The operator's controls sit on the sloping roof of a driverless cart's control tower. Design that roof panel; 60 a year.

The roof rises from 812 mm at the front face to 850 mm at a seam 225 mm further back. The side skins' inner faces are 537 mm apart, and the tower's front corners have a 35 mm outer radius. It is joined to front and sides, and near its rear edge to a 30 x 3 mm flat bar that runs across the tower under the seam, with the outside ground smooth and painted.

Datum: middle of the tower's front edge, on the outer face of the 1.5 mm front panel, measured up the slope, then across (right positive, seen in the direction of travel).
- 22 mm push buttons: (65, 225), (150, 225).
- 22 mm emergency stop: (140, -205).
- Screen: (106, 0), cut-out 93 x 120, four M3 screws on 101 x 129.
- Snap-in battery gauge: (52, -205), cut-out 40 x 52. Its catches fit a 1.5 mm panel.

The gauge's catches settle the thickness at 1.5 mm. DC01 sheet welds and grinds well at that gauge. The panel stays flat: it is let in between the side skins and welded along its front and sides, so folds would only sit in the way of the weld. The rear edge stays free at the seam, and the flat bar welded under it, 15 mm further forward, stiffens it in place of a fold.

The slope is atan(38 / 225) = 9.6 degrees, so the blank must be longer than its plan. It starts 1.6 mm up the slope, just behind the front panel, and reaches 225 / cos 9.6° = 228.2 mm, so it is 226.6 mm long. Its front corners have a 34.2 mm radius, to follow the tower's rounded corners.

All openings are laser cut with the outline, so their positions need no marking out. Buttons and stop get 22.3 mm holes, the standard size for such units. The screen has its cut-out and four 3.4 mm holes. The stop button is struck hardest, and sits 63.5 mm from the side, where the weld backs the sheet.

CAD program (CadQuery, mm):

```python
"""Tower top."""

import math
import cadquery as cq

WIDTH = 540
HEIGHT = 850
SKIN, CORNER = 1.5, 35
BROW_Z = 812
SEAM_X = 225
SIDE = WIDTH / 2
INSIDE = SIDE - SKIN
SLOPE = math.atan2(HEIGHT - BROW_Z, SEAM_X)
PANEL_HOLE = 22.3  # IEC 60947-5-1 mounting hole
BUTTONS_AT, STOP_AT = ((65, 225), (150, 225)), (140, -205)
SCREEN_AT = (106, 0)
SCREEN_CUT = (93, 120)
SCREEN_SCREWS = (101, 129)
GAUGE_AT = (52, -205)
GAUGE_CUT = (40, 52)
CLEARANCE = {3: 3.4, 4: 4.5, 5: 5.5, 6: 6.6}

back = SEAM_X / math.cos(SLOPE)
screen = cq.Sketch().rect(*SCREEN_CUT).vertices().fillet(2)

result = (
    cq.Workplane("XY")
    .moveTo((1.6 + back) / 2, 0)
    .rect(back - 1.6, 2 * INSIDE)
    .extrude(-SKIN)
    .edges("|Z and <X")
    .fillet(CORNER - 0.8)
    .faces(">Z")
    .workplane(origin=(0, 0, 0))
    .pushPoints([*BUTTONS_AT, STOP_AT])
    .hole(PANEL_HOLE)
    .pushPoints([SCREEN_AT])
    .placeSketch(screen)
    .cutThruAll()
    .pushPoints([SCREEN_AT])
    .rect(*SCREEN_SCREWS, forConstruction=True)
    .vertices()
    .hole(CLEARANCE[3])
    .pushPoints([GAUGE_AT])
    .rect(*GAUGE_CUT)
    .cutThruAll()
)
```
